Design the lower half of the weather cover round a spraying drone's body. It keeps spray and rinsing water off the electronics. Heights are from the arm axes, where it meets the upper cover; x points sideways from the body's centre.

- It lies under a twelve-sided plate, 146 mm from the centre toward the arms and 153 mm between. The plate's underside is at -31.
- Six 40 mm arms leave every 60° from x. Each has a rubber seal that needs a 46 mm round opening, half of it in this part, in a flat wall 157 mm out. The seal's groove is 3.5 mm wide.
- Through the floor, at the plate's holes: 24 frame nuts on 9 mm washers and six 7.6 mm screw heads, all tight against the plate; sixteen M4 leg screws; six M3 screws; a 26 mm grommet and an M20 gland.
- A 10 mm lamp in the tail, at -14.
- Sun, farm chemicals, hose rinsing.
- 200 a year.

A shallow tray in 200 copies suits vacuum forming over one simple tool. ASA stands up to sunlight without paint.

The plan has twelve sides, so every arm leaves through a flat wall and its seal sits square. The wall is 2 mm thick and leans 3° to release from the tool. Over the opening's 23 mm radius that lean adds 1.2 mm, and 3.2 mm still fits the seal's 3.5 mm groove.

The tray is 33 mm deep outside, which puts its floor against the plate. The floor edge is rounded at 7 mm so the sheet does not thin sharply there.

Frame nuts and screw heads pass through 12 mm holes and bear on the plate. If they squeezed the plastic, it would creep and the frame would loosen. The leg screws do pass through the floor, which is clamped flat there.

Two 3 mm weep holes, near nose and tail, let out any water that gets in.

CAD program (CadQuery, mm):

```python
"""Lower shell."""

import math
import cadquery as cq

ARM_Z = 490                     # arm axes and the seam of the shells, over the ground that the drone stands on
ARM_STEP = 60
CLEAR = {2.5: 2.9, 3: 3.4, 4: 4.5, 5: 5.5}
BODY_FLAT, BODY_CORNER, BODY_NOSE, BODY_TAIL = 157, 162, 171, 166      # from the centre to the twelve sides
BODY_ROUND, BODY_DRAFT, SKIN = 60, 3, 2
SHELL_DEPTH, SHELL_EDGE = 33, 7
NOTCH_D = 46
WEEP_D, WEEPS = 3, [(0, -158), (0, 155.5)]
CLAMP_RADII = (90, 134)
CLAMP_BOLT_Y = 25
BOARD_SCREW_R = 55
BOARD_SCREWS = [(BOARD_SCREW_R * math.cos(math.radians(a)), BOARD_SCREW_R * math.sin(math.radians(a))) for a in (30, 150, 210, 330)]
GROMMET_D = 26
SOCKET_AT = (112, 10)
SOCKET_SCREW_Y = 28
GLAND_AT = (0, 100)
GLAND_D = 20
LAMP_D, LAMP_Z = 10, -14
SKID_X = 272
FOAM_D = 40
LEG_Y = 70
SPLAY = 20
SKID_Z = FOAM_D / 2
LEG_REACH = (ARM_Z - SHELL_DEPTH - SKID_Z) / math.cos(math.radians(SPLAY))
LEG_TOP_X = SKID_X - LEG_REACH * math.sin(math.radians(SPLAY))
SEAT_SCREW = 9


def twelve_sides(flat, corner, nose, tail, radius, z=0):
    """The body's plan: a side square to each arm, and one between each two."""
    sides = [(math.radians(a), flat if a % ARM_STEP == 0 else {90: tail, 270: nose}.get(a, corner)) for a in range(0, 360, 30)]
    corners = [((p * math.sin(b) - q * math.sin(a)) / math.sin(b - a), (q * math.cos(a) - p * math.cos(b)) / math.sin(b - a), z)
               for (a, p), (b, q) in zip(sides, sides[1:] + sides[:1])]
    outline = cq.Wire.makePolygon([cq.Vector(*c) for c in corners], close=True)
    return outline.fillet2D(radius, outline.Vertices())


def body_plan(inset, z):
    return twelve_sides(*(v - inset for v in (BODY_FLAT, BODY_CORNER, BODY_NOSE, BODY_TAIL, BODY_ROUND)), z)


def round_arms(points):
    """Points of one arm's sector, repeated for all six."""
    turns = [math.radians(ARM_STEP * k) for k in range(6)]
    return [(x * math.cos(t) - y * math.sin(t), x * math.sin(t) + y * math.cos(t)) for t in turns for x, y in points]


def shell_form(wall):
    """The lower shell's outside, or the room inside a wall."""
    lean = math.tan(math.radians(BODY_DRAFT))
    plans = [body_plan(wall + lean * (SHELL_DEPTH - wall), wall - SHELL_DEPTH), body_plan(wall, 0)]
    form = cq.Workplane(obj=cq.Solid.makeLoft(plans, True))
    return form.edges("<Z").fillet(SHELL_EDGE - wall)


def cut_arm_notches(body):
    notch = cq.Workplane("YZ", origin=(BODY_FLAT + 5, 0, 0)).circle(NOTCH_D / 2).extrude(-14)
    for k in range(6):
        body = body.cut(notch.rotate((0, 0, 0), (0, 0, 1), ARM_STEP * k))
    return body


CLAMP_BOLTS = round_arms([(r, y) for r in CLAMP_RADII for y in (CLAMP_BOLT_Y, -CLAMP_BOLT_Y)])
INDEX_SCREWS = round_arms([(CLAMP_RADII[0], 0)])
SEAT_SCREWS = [(sx * LEG_TOP_X + dx, sy * LEG_Y + dy) for sx in (1, -1) for sy in (1, -1) for dx in (SEAT_SCREW, -SEAT_SCREW) for dy in (SEAT_SCREW, -SEAT_SCREW)]
SOCKET_SCREWS = [(SOCKET_AT[0], SOCKET_AT[1] + s * SOCKET_SCREW_Y) for s in (1, -1)]
NUT_HOLE, GLAND_HOLE = 12, GLAND_D + 0.4


def floor_openings(bolt_hole):
    """What passes both the bottom plate and the shell's floor."""
    plan = cq.Workplane("XY")
    for points, d in ((CLAMP_BOLTS + INDEX_SCREWS, bolt_hole), (SEAT_SCREWS, CLEAR[4]), (BOARD_SCREWS + SOCKET_SCREWS, CLEAR[3]), ([GLAND_AT], GLAND_HOLE), ([(0, 0)], GROMMET_D)):
        plan = plan.pushPoints(points).circle(d / 2)
    return plan


LAMP_AT = cq.Plane(
    origin=(0, BODY_TAIL + LAMP_Z * math.tan(math.radians(BODY_DRAFT)), LAMP_Z),
    xDir=(1, 0, 0),
    normal=(0, math.cos(math.radians(BODY_DRAFT)), -math.sin(math.radians(BODY_DRAFT))),
)

shell = shell_form(0).cut(shell_form(SKIN))
shell = cut_arm_notches(shell)
shell = shell.cut(floor_openings(NUT_HOLE).extrude(-2 * SHELL_DEPTH))
shell = shell.cut(cq.Workplane(LAMP_AT).workplane(offset=2).circle(LAMP_D / 2).extrude(-8))
shell = shell.cut(
    cq.Workplane("XY", origin=(0, 0, SKIN + 1 - SHELL_DEPTH))
    .pushPoints(WEEPS)
    .circle(WEEP_D / 2)
    .extrude(-(SKIN + 2))
)

result = shell
```
